- Bridges two legs on a car's electronics deck and carries the camera mast at its middle.
- Datum: midway between the legs' top faces; x across, z up, in mm. All but the pillar lies on y 0.
- Legs: 10 diameter at x ±50, top at z 0, M3 threads.
- Uprights: 8 mm feet at x ±15, standing at z 16, with M3 threads in their ends.
- Stays: M3 studs pass through at x ±25, with a nut above and one below.
- Pillar: stands 71 ahead of the legs and is screwed to the mast head at z 60, which braces the mast fore and aft.
- Room: the body comes down over it through an opening that reaches x ±60.
- Load: the 0.3 kg mast head at 5 g, 15 N in any direction, 95 above the uprights' feet.
- 80 a year.

The uprights stand 16 mm above the legs, so the part is a low arch: flat at the ends, sloped, then flat across the middle. Lying on its side it is a plain profile, 14 mm deep. PA12 prints it without a tool.

The band is 6 mm thick at the seats, which leaves an M3 x 12 screw 6 mm of thread in legs and uprights. The middle is flat to about x 30 on both faces, so the stays' nuts sit square. The ends are rounded at x ±57, inside the body's opening.

A sideways 15 N acts 111 mm above the legs and loads them with 15 x 111/100 = 17 N, up on one side and down on the other. At the upright's hole that bends the band with 17 x 35 = 0.6 N m. A section of 10.6 x 6 mm then sees about 9 MPa.

A push fore or aft would tip the legs, which stand in one line, so the mast head leans on the pillar 71 mm ahead. Pillar and yoke hold it with about 15 x 111/71 = 23 N, up at one and down at the other. That is 12 N a leg, less than the 17 N sideways.

The part in FreeCAD (millimetres):

```python
"""Mast yoke. It spans the boards from leg to leg, and rises into the open windscreen.

z counts from the floor here: the legs' top faces, z 0 in the brief, lie at z 127.
"""

import math

import FreeCAD as App
import Part
from FreeCAD import Vector

CLEAR = 3.4
DECK_Z = 64
DECK_T = 3
DECK_TOP = DECK_Z + DECK_T
MAST_Y = -48
YOKE_TOP = 143
UPRIGHTS = [(side * 15, MAST_Y) for side in (-1, 1)]
STAYS = [(side * 25, MAST_Y) for side in (-1, 1)]
MAST_LEGS = [(side * 50, MAST_Y) for side in (-1, 1)]
LEG_L = 60
YOKE_HALF, YOKE_W, YOKE_T = 31, 14, 6


def outline(corners, y):
    """A face across y through corners (x, z) or (x, z, radius)."""
    points = [Vector(c[0], y, c[1]) for c in corners]
    bends = []
    for i, corner in enumerate(corners):
        point = points[i]
        radius = corner[2] if len(corner) > 2 else 0
        before = (points[i - 1] - point).normalize()
        after = (points[(i + 1) % len(points)] - point).normalize()
        half_angle = before.getAngle(after) / 2
        reach = radius / math.tan(half_angle)
        middle = point + (before + after).normalize() * (radius / math.sin(half_angle) - radius)
        bends.append((radius, point + before * reach, middle, point + after * reach))

    edges = []
    for i, (radius, start, middle, end) in enumerate(bends):
        if radius:
            edges.append(Part.Arc(start, middle, end).toShape())
        edges.append(Part.LineSegment(end, bends[(i + 1) % len(bends)][1]).toShape())
    return Part.Face(Part.Wire(edges))


def mirrored(half):
    """The whole of an outline that is symmetric about x = 0."""
    return [*half, *[(-c[0], *c[1:]) for c in half[::-1] if c[0]]]


def slot(centres, width, z):
    """A face with round ends, their centres so far apart."""
    x, r = centres / 2, width / 2
    return Part.Face(Part.Wire([
        Part.LineSegment(Vector(-x, -r, z), Vector(x, -r, z)).toShape(),
        Part.Arc(Vector(x, -r, z), Vector(x + r, 0, z), Vector(x, r, z)).toShape(),
        Part.LineSegment(Vector(x, r, z), Vector(-x, r, z)).toShape(),
        Part.Arc(Vector(-x, r, z), Vector(-x - r, 0, z), Vector(-x, -r, z)).toShape(),
    ]))


LEG_TOP = DECK_TOP + LEG_L

leg, under = MAST_LEGS[1][0], YOKE_TOP - YOKE_T
profile = mirrored([
    (YOKE_HALF - 1, under, 2),
    (leg - 10, LEG_TOP, 4),
    (leg + YOKE_W, LEG_TOP),
    (leg + YOKE_W, LEG_TOP + YOKE_T),
    (leg - 7, LEG_TOP + YOKE_T, 2),
    (YOKE_HALF + 2, YOKE_TOP, 6),
])
yoke = outline(profile, -YOKE_W).extrude(Vector(0, 2 * YOKE_W, 0))
yoke = yoke.common(slot(2 * leg, YOKE_W, LEG_TOP).extrude(Vector(0, 0, YOKE_TOP - LEG_TOP)))
for x, _ in (*MAST_LEGS, *UPRIGHTS, *STAYS):
    yoke = yoke.cut(Part.makeCylinder(CLEAR / 2, YOKE_TOP - LEG_TOP, Vector(x, 0, LEG_TOP)))

result = yoke.removeSplitter()
Part.show(result)
```
